Design the screw cap for a drone's granule hopper. It is opened at every refill, often with dusty gloves.

The neck has a male M80 x 3 thread that runs 11 mm down from its rim. A flange 98 mm across lies 15.5 mm below the rim. The rim is 77 mm outside and 71 mm inside. A rubber ring, 67 x 80.6 mm and 2 mm thick, seals on it and should be squeezed by about 0.3 mm; the cap must keep hold of it when taken off. The hopper has to breathe through a 12 mm membrane disc, fixed inside. There is 60 mm of free height above the neck.

Fertiliser, sun, 10 to 50 °C; 1,000 a year. The toolroom would rather not build an unscrewing mould.

Polypropylene resists fertiliser and is cheap to mould. Sun makes the plain grade brittle, so it must be a black, UV-stabilised one. To avoid an unscrewing core, the cap is moulded with a plain bore, and the thread and the recess behind it are turned afterwards.

For gloves I want a large grip, 100 mm across and 20 mm high, with ten shallow scallops. One solid wall from there to the 80 mm thread would be 10 mm thick and would sink. So there are two walls: a threaded ring 85 mm outside, and a separate skirt with a 91 mm bore.

The inside is 17 mm deep. Its top 5 mm is a recess 80.6 mm across that holds the rubber ring. With the ring squeezed by 0.3 mm, the cap's edge stops 0.2 mm above the flange. The thread fills the lower 12 mm. A 2 mm vent hole in the centre leads to the membrane. Four panels, 0.7 mm deep, are sunk into the top.

The part in FreeCAD (millimetres):

```python
"""Filler cap, top upward. z = 0 is its open edge, 15.3 mm below the neck's rim when the cap is shut."""

import math

import FreeCAD as App
import Part
from FreeCAD import Vector

NECK_THREAD = 80
CAP_D, CAP_H, CAP_WALL, CAP_SCALLOPS = 100, 20, 2.5, 10
CAP_RING_D, CAP_SKIRT_BORE = 85, 91.4
SEAL_D = 80.6
CAP_RELIEF = 5

ORIGIN, Z_AXIS = Vector(0, 0, 0), Vector(0, 0, 1)


def tan(degrees):
    return math.tan(math.radians(degrees))


def polar(radius, degrees):
    return radius * math.cos(math.radians(degrees)), radius * math.sin(math.radians(degrees))


def peg(at, z0, z1, d, draft=1.0):
    """A drafted round boss or core pin, d across at z0, narrowing toward z1."""
    tip = d / 2 - abs(z1 - z0) * tan(draft)
    if z1 > z0:
        return Part.makeCone(d / 2, tip, z1 - z0, Vector(*at, z0))
    return Part.makeCone(tip, d / 2, z0 - z1, Vector(*at, z1))


def sector(inner, outer, middle, arc, corner, z, height):
    """A ring sector standing on z, with its upright edges rounded."""
    i0, i1, i2 = [Vector(*polar(inner, middle + arc * k / 2), z) for k in (-1, 0, 1)]
    o0, o1, o2 = [Vector(*polar(outer, middle + arc * k / 2), z) for k in (-1, 0, 1)]
    wire = Part.Wire([
        Part.Arc(o0, o1, o2).toShape(),
        Part.LineSegment(o2, i2).toShape(),
        Part.Arc(i2, i1, i0).toShape(),
        Part.LineSegment(i0, o0).toShape(),
    ])
    piece = Part.Face(wire).extrude(Vector(0, 0, height))
    upright = [e for e in piece.Edges if e.BoundBox.ZLength > height / 2]
    return piece.makeFillet(corner, upright)


CAP_INSIDE = CAP_H - CAP_WALL - 0.5


def cap_moulding():
    """The moulding's outside; the inside is still solid here and is cut below. The mould itself needs a core for the plain bore, 76 mm across and 17 mm deep, which leaves stock for the thread."""
    r = CAP_D / 2
    cap = peg((0, 0), 0, CAP_H, CAP_D, 2)
    cap = cap.makeFillet(2.5, [e for e in cap.Edges if e.BoundBox.ZMin > CAP_H - 0.1])

    # finger grips
    grip = peg((r + 22, 0), CAP_H + 1, -1, 49, 2.5)
    for k in range(CAP_SCALLOPS):
        cap = cap.cut(grip.rotated(ORIGIN, Z_AXIS, 360 * k / CAP_SCALLOPS))

    # between skirt and threaded ring
    groove = Part.makeCone(CAP_SKIRT_BORE / 2, CAP_SKIRT_BORE / 2 - 0.4, CAP_INSIDE)
    groove = groove.cut(Part.makeCone(CAP_RING_D / 2, CAP_RING_D / 2 + 0.4, CAP_INSIDE))
    cap = cap.cut(groove)

    # sunk panels between four spokes
    floor = CAP_H - 0.7
    for k in range(4):
        cap = cap.cut(sector(13, r - 8, 90 * k, 82, 2, floor, 0.7))
    ring = Part.makeCylinder(10, 0.7, Vector(0, 0, floor))
    ring = ring.cut(Part.makeCylinder(7, 0.7, Vector(0, 0, floor)))
    cap = cap.cut(ring)

    return cap.cut(Part.makeCylinder(2 / 2, CAP_H))  # vent


# The thread is turned after moulding
cap = cap_moulding()
cap = cap.cut(Part.makeCylinder(NECK_THREAD / 2, CAP_INSIDE - CAP_RELIEF))
cap = cap.cut(Part.makeCylinder(SEAL_D / 2, CAP_RELIEF, Vector(0, 0, CAP_INSIDE - CAP_RELIEF)))

result = cap.removeSplitter()
Part.show(result)
```
